A doll-wardrobe drawer needs a white front that fills an opening 166.5 wide and 72 mm high without rubbing, flush with the carcass. Two drawer sides, 6 mm thick and 71 high, run back from its ends; their outer faces are 165 apart and their front ends lie 4 mm behind the front's face. The drawer's base, a 3 mm sheet, has its underside 6 mm above the drawer's lower edge and reaches 2.5 mm into the front's inner face. In the middle sits a knob with an oblong neck, 18 x 10 mm, held by a 3 x 25 screw from inside; a child may pull it with 90 N. Two go into each wardrobe: 20,000 a year.

The 90 N pull has to get from the knob into the sides, and it does so through glue in shear. Rebates 6 wide and 5 deep at both ends hold the sides, with 90 / (2 x 5 x 70.5) = 0.13 MPa on their inner faces. The remaining 4 mm covers the sides' ends from in front, all but their lowest half millimetre.

The piece is 9 mm MDF, 165 x 70.5, which leaves 0.75 mm at each side, 1 mm above and 0.5 mm below. A front 71 high, with its lower edge level with the sides', would slide on the carcass with them, rub there and wear its paint. So its lower edge stands 0.5 mm above theirs, and the drawer slides on its sides and back. The groove and the seat are set out from the sides' lower edge, which puts the groove 5.5 mm above the front's own. It is routed and sprayed white with the glue faces masked; the front's outer edges have a 1 mm radius, which holds paint.

A groove 3.6 wide and 3 deep takes the base with half a millimetre to spare. The knob's neck sits in an oblong seat, 18.4 x 10.4 and 3 deep, so one screw is enough. Six millimetres of board remain behind the seat, 4.6 of them under the head of that screw, which is countersunk inside the drawer.

CAD program (CadQuery, mm):

```python
"""Drawer front. Inner face up."""

import cadquery as cq

HANDS = (-1, 1)
WIDTH = 360
BOARD = 9
DRAWER_ROOM_H = 72
EASE = 1  # radius on the edges that a hand meets
INNER = WIDTH - 2 * BOARD
GROOVE_W = 3.6
CLEAR_D = 3.2
SINK_D = 6
KNOB_NECK_W, KNOB_NECK_H = 18, 10  # an oblong neck, keyed in a seat in the front
KNOB_SEAT_DEEP, KNOB_SEAT_PLAY = 3, 0.4
DRAWER_PLAY = 0.75
DRAWER_W = (INNER - BOARD) / 2 - 2 * DRAWER_PLAY
FRONT_H = DRAWER_ROOM_H - 1  # to the top, from the sides' lower edge at y = 0
FOOT_GAP = 0.5  # the front's lower edge stands this far above the sides', clear of the carcass
WALL = 6
REBATE_DEEP = 5
BASE_Z, BASE_GROOVE_DEEP = 6, 3
BASE_GROOVE_Z = BASE_Z + GROOVE_W / 2

front = (
    cq.Workplane("XY", origin=(0, (FRONT_H + FOOT_GAP) / 2, 0))
    .box(DRAWER_W, FRONT_H - FOOT_GAP, BOARD, centered=(True, True, False))
    .faces("<Z").edges().fillet(EASE)
)

# Side rebates and the base's groove, in the inner face
front = (
    front.faces(">Z").workplane(origin=(0, 0, 0))
    .pushPoints([(hand * (DRAWER_W - WALL) / 2, FRONT_H / 2) for hand in HANDS])
    .rect(WALL, FRONT_H)
    .cutBlind(-REBATE_DEEP)
    .moveTo(0, BASE_GROOVE_Z)
    .rect(DRAWER_W, GROOVE_W)
    .cutBlind(-BASE_GROOVE_DEEP)
    .moveTo(0, FRONT_H / 2)
    .cskHole(CLEAR_D, SINK_D, 90)
)

# The seat that takes the knob's neck, in the outer face
front = (
    front.faces("<Z").workplane(origin=(0, FRONT_H / 2, 0))
    .slot2D(KNOB_NECK_W + KNOB_SEAT_PLAY, KNOB_NECK_H + KNOB_SEAT_PLAY)
    .cutBlind(-KNOB_SEAT_DEEP)
)

result = front
```
